This part sits between a tapered hub and a keyed shaft, clamps them together and later releases them. Datums: shaft axis, large end face, and the hub's plain half hole at 0°.

- Hub cone: 85.725 mm at the datum face, 8° included, 44.45 mm long.
- Shaft: 47.625 mm, up to 0.08 mm under size; 12.7 mm square key, its top 29.3 mm from the axis.
- Two 1/2-13 set screws, 25.4 mm long, oval points of 9.525 mm radius, run in the hub's half threads at ±95° on an 82.55 mm circle. Each pushes this part towards its small end with 19 kN and must end below the datum face.
- At 0°, same circle, one such screw bears on a hub shoulder and must draw the part out.
- Torque: 1,310 N m peak, 440 N m reversing.
- Dry joint; some damp.
- 20,000 a year; 300 t press, no thread mill.

A closed ring would not shrink onto an undersized shaft under two screws, so I split it with a 1.2 mm slit at 180°. With the bore at 47.65 to 47.69 mm, the slit closes by 0.46 mm at most.

At 20,000 a year, pressed and sintered copper steel gives the half holes and keyway in one stroke, at about 235 t. Bore, keyway and cone are then finished to size, and the slit is cut last so that the ring stays round.

The pockets at ±95° are smooth, 13.2 mm across and 25.4 mm deep, with 118° floors that push the screws' tips towards the hub's thread. The screws end 2.4 mm below the face. The groove at 0° is threaded 1/2-13 from end to end with a tap: two bushings are clamped head to tail, so that their grooves form one full hole.

The keyway sits 55° from that groove, where about 10 mm of wall remains at the small end; under the groove it would be 5.3 mm.

CAD program (FreeCAD, mm):

```python
"""Bushing, standing on its large end. The groove, at 0° in the brief, lies at 270° here."""

import FreeCAD as App
import Part
from FreeCAD import Vector
from math import radians, sqrt, tan

IN = 25.4
LENGTH = 1.75 * IN
BIG_D = 3.375 * IN
TAPER = 4  # degrees a side
RIM_CHAMFER = 0.25
RIM_LAND = 0.15  # flat at the chamfer's foot for the punch's edge
SLIT = 1.2
SLIT_ANGLE = 90
SCREW_CIRCLE = 3.25 * IN
GROOVE_ANGLE = SLIT_ANGLE + 180
POCKET_ANGLE = 85  # each side of the slit
POCKET_D = 13.2  # lets the screw turn freely, yet keeps it in the hub's half thread
POCKET_DEPTH = 1 * IN  # at full diameter
POCKET_POINT = 118  # conical floor that takes the screw's thrust
Z_AXIS = Vector(0, 0, 1)


def on_screw_circle(angle):
    turn = App.Placement(Vector(), App.Rotation(Z_AXIS, angle))
    return turn * App.Placement(Vector(SCREW_CIRCLE / 2, 0, 0), App.Rotation())


GROOVE = on_screw_circle(GROOVE_ANGLE)
POCKETS = [on_screw_circle(SLIT_ANGLE + side * POCKET_ANGLE) for side in (-1, 1)]
SHAFT = 1.875 * IN
BORE_PLAY = 0.025  # the least, so that it slides on a full-size shaft
BORE_BAND = 0.04
BORE = SHAFT + BORE_PLAY + BORE_BAND / 2
KEY = 0.5 * IN
KEYWAY = KEY + 0.03  # the standard allows 12.70 to 12.75
KEY_TOP_PLAY = 0.32  # the standard allows 53.24 to 53.49 over the bore
KEY_CORNER = 0.4  # the largest fillet that clears plain key stock
KEY_FLOOR = sqrt(SHAFT**2 - KEY**2) / 2 + KEY / 2 + KEY_TOP_PLAY
KEY_ANGLE = GROOVE_ANGLE + 55
THREAD_D = 0.5 * IN
ROOT_D = THREAD_D + 0.08  # cut to the middle of class 2B
MINOR_D = 10.8
PITCH = IN / 13
THREAD_ANGLE = 60
ROOT_FLAT = PITCH / 8
VEE_DEPTH = 0.6 * PITCH
TURNS = round(LENGTH / PITCH) + 1
THREAD_START = (LENGTH - TURNS * PITCH) / 2 + PITCH / 4  # two bushings head to tail share one helix


def cone_r(z):
    return BIG_D / 2 - z * tan(radians(TAPER))


def bore_form(stock=0):
    """The bore with its keyway, less any stock for finishing."""
    floor, width = KEY_FLOOR - stock, KEYWAY - 2 * stock
    # The seam lies in the slit
    bore = Part.makeCylinder(BORE / 2 - stock, LENGTH).rotated(Vector(), Z_AXIS, SLIT_ANGLE)
    key = Part.makeBox(floor, width, LENGTH, Vector(0, -width / 2, 0))
    corners = [e for e in key.Edges
               if abs(e.CenterOfMass.x - floor) < 1e-4 and abs(e.CenterOfMass.z - LENGTH / 2) < 1e-4]
    key = key.makeFillet(KEY_CORNER, corners).rotated(Vector(), Z_AXIS, KEY_ANGLE)
    return bore.fuse(key).removeSplitter()


def pocket_form():
    """A smooth blind hole with a conical floor."""
    r = POCKET_D / 2
    point = Part.makeCone(r, 0, r / tan(radians(POCKET_POINT / 2)), Vector(0, 0, POCKET_DEPTH))
    return Part.makeCylinder(r, POCKET_DEPTH).fuse(point)


def thread_turn():
    """One right-hand turn of the thread's vee."""
    root, inner = ROOT_D / 2, ROOT_D / 2 - VEE_DEPTH
    flat = ROOT_FLAT / 2
    mouth = flat + VEE_DEPTH * tan(radians(THREAD_ANGLE / 2))
    points = [(inner, -mouth), (root, -flat), (root, flat), (inner, mouth), (inner, -mouth)]
    vee = Part.makePolygon([Vector(x, 0, z) for x, z in points])
    helix = Part.Wire(Part.makeHelix(PITCH, PITCH, root).Edges)
    return helix.makePipeShell([vee], True, True)


def cone_form():
    """The solid cone with broken rims."""
    low, high = RIM_CHAMFER, LENGTH - RIM_CHAMFER
    big, small = cone_r(low), cone_r(high)
    rim = RIM_LAND + RIM_CHAMFER
    points = [(0, 0), (big - rim, 0), (big - RIM_LAND, low), (big, low),
              (small, high), (small - RIM_LAND, high), (small - rim, LENGTH), (0, LENGTH), (0, 0)]
    profile = Part.Face(Part.makePolygon([Vector(x, 0, z) for x, z in points]))
    # The seam lies in the slit
    return profile.revolve(Vector(), Z_AXIS, 360).rotated(Vector(), Z_AXIS, SLIT_ANGLE)


bushing = cone_form()
# Keyed bore and removal groove
groove = Part.makeCylinder(MINOR_D / 2, LENGTH).transformed(GROOVE.toMatrix())
bushing = bushing.cut(bore_form()).cut(groove)
# Pockets for the two screws
for place in POCKETS:
    bushing = bushing.cut(pocket_form().transformed(place.toMatrix()))
# Half thread that jacks the bushing out of its hub
turn = thread_turn().transformed(GROOVE.toMatrix())
bushing = bushing.cut([turn.translated(Vector(0, 0, THREAD_START + n * PITCH)) for n in range(TURNS)])
# Slit
slit = Part.makeBox(BIG_D, SLIT, LENGTH, Vector(0, -SLIT / 2, 0))
bushing = bushing.cut(slit.rotated(Vector(), Z_AXIS, SLIT_ANGLE))

result = bushing
Part.show(result)
```
